We need the body of a stroke regulator, two per tandem excavator pump, 2,400 a year. It stands on the casing's deck, z 0. x runs from the shaft's upright plane, y along the shaft from the solenoid housing's joint to the spring cover at 136. Millimetres:

- Sleeve: 18 diameter, x 24, z 44, y 0 to 46.
- Pistons at z 16: flow 10, x 6; power 8.75, 9.4 and 10, x 42; springs on 24 mm discs behind, from y 85.
- Levers: pack 22.5 wide on a 5 mm cross pin at y 64.4, z 52, reaching down at x 24 through the deck's window, which is 34 in diameter at y 65, in a 42 mm seal seat. Their 4 mm pins to the pistons make the pack 30.5 wide at z 16.
- Deck ports (x/y), 10 mm seal seats: own delivery -44/38, other delivery 44/24, servo 24/15, all 343 bar; pilot oil -31/55, 39 bar, continuing to the housing at x -13, z 53.
- M8 deck threads: 65/9, 65/57, 65/128, -46/9, -46/82, -46/117.
- Solenoid coil above: 36 diameter, x 12, z 87.

One block has to hold three parallel bores, a linkage and the oil lines between them. At 2,400 a year a sand-casting pattern pays. Grey iron GJL-300 machines easily and takes honed bores for the pistons.

The oil runs in straight drillings, plugged where they open outside. Own delivery must cross from x -44 to the power piston at x 42. It does so at z 27, between the flow piston and the sleeve, with 3.5 and 5.5 mm of iron beside it.

The linkage pocket is milled from below, so it needs no core and the levers go in as a pack. Its 23 mm width leaves them 0.25 mm a side; up to z 20 it is 34 mm wide, for their pins.

The spring bores come within 4 mm of the deck, 2.8 mm at their lead-ins. They drain along the pistons into the pocket, so that wall holds only case pressure.

Three deck ports at 343 bar lift the body with 3 × 79 mm² × 34.3 MPa = 8.1 kN, an average of 1.4 kN for each M8 screw. The screws sit on low ledges outside the bores.

The part in build123d (millimetres):

```python
"""Regulator body.

Here z starts at the shaft's axis and y in the middle of the tandem pump: the deck is at z 150, the solenoid housing's joint at y 88.
"""

from math import atan2, degrees, radians, sin, tan
from typing import NamedTuple
from build123d import *

X, Y, Z = Vector(1, 0, 0), Vector(0, 1, 0), Vector(0, 0, 1)
UP = (Align.CENTER, Align.CENTER, Align.MIN)
DRAFT = 1.2
PLAY = 0.04
LIGHT_PRESS = 0.012
LEAD_IN, LEAD_SLOPE = 2, tan(radians(30))  # at the mouth of each bore that an O-ring enters
M6 = (6, 1)
M8_FINE = (8, 1)
M16_FINE = (16, 1.5)
G14 = (13.157, 1.337)
OIL_D = 5
OVERRUN = 4
TILT = 16
PIVOT_Y = 164
TILT_BALL_Z = 81
SERVO_Y = PIVOT_Y - TILT_BALL_Z * tan(radians(TILT))
FEEDBACK_Z = 122
DECK_Z = 150
SUPPLY_X = 44
PILOT_X = -31
REG_Y, REG_X, REG_TOP, LEDGE_Z, LEDGE_X = (88, 224), (-28, 51), 217, 188, (-56, 61)
REG_SCREWS = [(65, 97), (65, 145), (65, 216), (-46, 97), (-46, 170), (-46, 205)]
SPOOL_X = 24
SPOOL_Z = 194
SPOOL_PIN_Y = 152
SLEEVE_D = 18
SLEEVE_Y = (86.7, 134)
CONTROL_Y = 103
OTHER_Y = 112
SUPPLY_Y = 126
PILOT_Y = 143
FLOW_X = 6
POWER_X = 42
ROD_Z = 166
ROD_D = 10
ROD_TRAVEL = 7.5
POWER_STEPS = (8.75, 9.4)
PILOT_HEAD_D = 13
PILOT_HEAD_Y = 92
SELECTOR_DROP = 10
FULCRUM_Z = 202
LEAN = degrees(atan2(SPOOL_PIN_Y - SERVO_Y, SPOOL_Z - FEEDBACK_Z))
SELECTOR_Y = SPOOL_PIN_Y - SELECTOR_DROP * sin(radians(LEAN))
SELECTOR_D, SELECTOR_HOLE = 4, 8
FULCRUM_Y = SELECTOR_Y + (SELECTOR_HOLE - SELECTOR_D) / 2 - PLAY
WINDOW_Y, WINDOW, WINDOW_TOP, ROOF_T = 153, (23, 33), 209.5, 5
SPRING_BORE = 24
SPRING_Y = 173
END_SCREWS = [(-18, 161), (-18, 192), (22, 184), (42, 192)]
HEAD_SCREWS = [(-19, 161), (-19, 191), (45, 181), (44, 205)]
FEED = (-13, 64)
FEED_Z = 203
VENT_Z = 206


class Bore(NamedTuple):
    """A round hole from its mouth. kind: drill, flat (square floor), fit (H7), tap, lead (a cone), oil (gun-drilled) or deep (gun-drilled, H7)."""
    at: Vector
    along: Vector
    d: float
    depth: float
    kind: str = "drill"
    pitch: float = 0


def hole(at, along, d, depth, kind="drill"):
    return [Bore(Vector(at), along, d, depth, kind)]


def tapped(at, along, thread, depth, drilled=None):
    d, pitch = thread
    return hole(at, along, round(d - pitch, 1) if d < 14 else int(2 * (d - pitch)) / 2, drilled or depth + 3 * pitch) + [Bore(Vector(at), along, d, depth, "tap", pitch)]


def dowelled(at, along, d, depth):
    return hole(at, along, d - LIGHT_PRESS, depth, "fit")


def sealed(at, along, d, depth, lead=LEAD_IN):
    """A bore that an O-ring is pushed into."""
    return hole(at, along, d, depth, "fit") + hole(at, along, d, lead, "lead")


def plugged(at, along, depth, d=OIL_D, overrun=OVERRUN):
    """An oil drilling that a taper plug shuts."""
    return tapped(at, along, M8_FINE, 9, 11) + hole(at, along, d, depth + overrun, "oil")


def port(at, along, depth, thread_depth=15):
    """A G1/4 port with its spot face, and the drilling behind it."""
    return hole(at, along, 21, 0, "flat") + tapped(at, along, G14, thread_depth, thread_depth + 2.5) + hole(at, along, OIL_D, depth + OVERRUN, "oil")


def every(groups):
    return [item for group in groups for item in group]


def drill(bores):
    add([Solid.make_cone(b.d / 2 + b.depth * LEAD_SLOPE, b.d / 2 - LEAD_SLOPE, b.depth + 1, Plane(b.at, z_dir=b.along)) if b.kind == "lead"
         else Solid.make_cylinder(b.d / 2, b.depth + 3, Plane(b.at - 3 * b.along, z_dir=b.along)) for b in bores], mode=Mode.SUBTRACT)


def outline(points):
    """A face through points; a third number is the radius of the arc to that point, clockwise if positive."""
    with BuildSketch(mode=Mode.PRIVATE) as sketch:
        with BuildLine():
            for a, b in zip(points, [*points[1:], points[0]]):
                RadiusArc(a[:2], b[:2], b[2]) if len(b) == 3 else Line(a[:2], b)
        make_face()
    face = sketch.face()
    return face if face.normal_at().Z > 0 else -face


def drafted(sketch, height):
    """Raises a sketch with the draft of a sand casting."""
    foot = sketch.face().outer_wire()
    top = Pos(0, 0, height) * foot.offset_2d(-height * tan(radians(DRAFT)), Kind.INTERSECTION)
    add(Solid.make_loft([foot, top], ruled=True))


LINKAGE_PORT = (REG_X[1], FULCRUM_Y, (FULCRUM_Z + SPOOL_Z) / 2)
GALLERY_Z, BOSS_TOP = 177, REG_TOP + 3
REGULATOR_HOLES = every([
    *[hole((x, y, LEDGE_Z), -Z, 15, 0, "flat") + hole((x, y, DECK_Z), Z, 9, LEDGE_Z - DECK_Z + 2) for x, y in REG_SCREWS],
    hole((SPOOL_X, REG_Y[0], SPOOL_Z), Y, SLEEVE_D, SLEEVE_Y[1] - REG_Y[0], "fit") + hole((SPOOL_X, REG_Y[0], SPOOL_Z), Y, 11, 53),
    *[sealed((x, REG_Y[1], ROD_Z), -Y, SPRING_BORE, REG_Y[1] - SPRING_Y) for x in (FLOW_X, POWER_X)],
    *[hole((x, SPRING_Y, ROD_Z), -Y, ROD_D + 0.5, 14) for x in (FLOW_X, POWER_X)],  # the spring rooms drain along the rods
    hole((FLOW_X, REG_Y[0], ROD_Z), Y, ROD_D, 72, "deep") + hole((FLOW_X, REG_Y[0], ROD_Z), Y, PILOT_HEAD_D + 1, PILOT_HEAD_Y + ROD_TRAVEL - REG_Y[0], "flat"),
    *[hole((POWER_X, start, ROD_Z), -Y, d, start - end, "deep") for d, start, end in
      [(ROD_D, SPRING_Y - 14, SUPPLY_Y - 3), (POWER_STEPS[1], SUPPLY_Y - 3, OTHER_Y - 3), (POWER_STEPS[0], OTHER_Y - 3, REG_Y[0] - 1)]],
    # supply to the power piston and the sleeve; the other pump's supply; from the sleeve to the servo
    hole((-SUPPLY_X, SUPPLY_Y, LEDGE_Z + 1), -Z, OIL_D, LEDGE_Z - DECK_Z + 3, "oil") + tapped((-SUPPLY_X, SUPPLY_Y, LEDGE_Z + 1), -Z, M8_FINE, 9, 11),
    plugged((LEDGE_X[0], SUPPLY_Y, GALLERY_Z), X, POWER_X - LEDGE_X[0]) + plugged((POWER_X, SUPPLY_Y, REG_TOP), -Z, REG_TOP - ROD_Z - 2),
    plugged((REG_X[0], SUPPLY_Y, SPOOL_Z + 1), X, POWER_X - REG_X[0]),
    hole((SUPPLY_X, OTHER_Y, DECK_Z), Z, 4, ROD_Z - DECK_Z, "oil") + hole((SPOOL_X, CONTROL_Y, DECK_Z), Z, OIL_D, SPOOL_Z - DECK_Z - 7, "oil"),
    # pilot oil to the solenoid valve, and its drain to the case
    hole((PILOT_X, PILOT_Y, DECK_Z), Z, OIL_D, 10 + OVERRUN, "oil") + plugged((LEDGE_X[0], PILOT_Y, DECK_Z + 10), X, FEED[0] - LEDGE_X[0]),
    port((FEED[0], PILOT_Y, BOSS_TOP), -Z, BOSS_TOP - DECK_Z - 10, 10) + hole((FEED[0], REG_Y[0], FEED_Z), Y, OIL_D, PILOT_Y - REG_Y[0] + OVERRUN, "oil"),
    hole((15, REG_Y[0], VENT_Z + 1), Y, 4, 56, "oil"),
    # the fulcrum pin is drawn by its thread; the spool's pin is pressed against an anvil from the far side, and driven out the same way
    hole(LINKAGE_PORT, -X, 14.5, 11.5, "flat") + tapped(LINKAGE_PORT, -X, M16_FINE, 9)[1:] + dowelled((REG_X[1] - 11, FULCRUM_Y, FULCRUM_Z), -X, 5, 34),
    plugged((REG_X[0], SPOOL_PIN_Y, SPOOL_Z), X, REG_X[1] - REG_X[0] - 11),
    *[tapped((x, REG_Y[0], z), Y, M6, 15) for x, z in HEAD_SCREWS], *[tapped((x, REG_Y[1], z), -Y, M6, 14) for x, z in END_SCREWS],
])
LEVER_ROOM = (34, 19), ROD_Z + 4  # where the levers' pins reach the rods: size, height


def regulator_casting(stock=0):
    start, end = REG_Y[0] - 8, REG_Y[1] + 8
    with BuildPart() as casting:
        left, right = REG_X
        with BuildSketch(Plane.XZ.offset(-start)) as section:
            Polygon((left - 1, DECK_Z - stock), (right + 1, DECK_Z - stock), (right - 0.5, REG_TOP), (left + 0.5, REG_TOP), align=None)
            fillet(section.vertices().group_by(Axis.Y)[-1], 3)
        extrude(amount=start - end)
        with BuildSketch(Plane.XY.offset(DECK_Z - stock), mode=Mode.PRIVATE) as ledge:
            add(outline([(LEDGE_X[0], REG_Y[0] + 1), (left, REG_Y[0] + 1), (left, start), (LEDGE_X[1], start), (LEDGE_X[1], end), (left, end), (left, 215), (LEDGE_X[0], 215)]))
            with Locations(*[(x - 5, y) for x, y in REG_SCREWS[:3]]):
                Rectangle(28, 19)
            fillet(ledge.vertices().group_by(Axis.X)[-1] + ledge.vertices().group_by(Axis.X)[0], 8)
            fillet([v for v in ledge.vertices() if abs(v.X - LEDGE_X[1]) < 0.01 and REG_Y[0] + 1 < v.Y < REG_Y[1]], 4)
        drafted(ledge.sketch, LEDGE_Z + 1 - DECK_Z + stock)
        with BuildSketch(Plane.XY.offset(WINDOW_TOP + ROOF_T)):  # the step between the power piston's end and its springs
            with Locations((right, 160)):
                RectangleRounded(48, 46, 3)
        extrude(amount=7, taper=-10, mode=Mode.SUBTRACT)
        with BuildSketch(Plane.XY.offset(REG_TOP - 4)):
            with Locations((right - 13, 184)):
                Rectangle(25, end - 184, align=(Align.CENTER, Align.MIN))
        extrude(amount=6, taper=10)
        with Locations((FEED[0], PILOT_Y, REG_TOP - 1)):
            Cone(11.5, 10, BOSS_TOP - REG_TOP + 2, align=UP)
    return casting.part


def linkage_rooms():
    """Outline and height of the two pockets in the regulator's underside."""
    return [(Pos(SPOOL_X, WINDOW_Y, DECK_Z) * RectangleRounded(*WINDOW, 5.5).face(), WINDOW_TOP),
            (Pos(SPOOL_X, WINDOW_Y + 2, DECK_Z) * RectangleRounded(*LEVER_ROOM[0], 5.5).face(), LEVER_ROOM[1])]


rooms = linkage_rooms()
with BuildPart() as body:
    add(regulator_casting())
    split(bisect_by=Plane.XZ.offset(-REG_Y[1]))
    split(bisect_by=Plane.XZ.offset(-REG_Y[0]), keep=Keep.BOTTOM)
    for face, top in rooms:
        extrude(face, amount=top - DECK_Z, mode=Mode.SUBTRACT)
    drill(REGULATOR_HOLES)

result = body.part
```
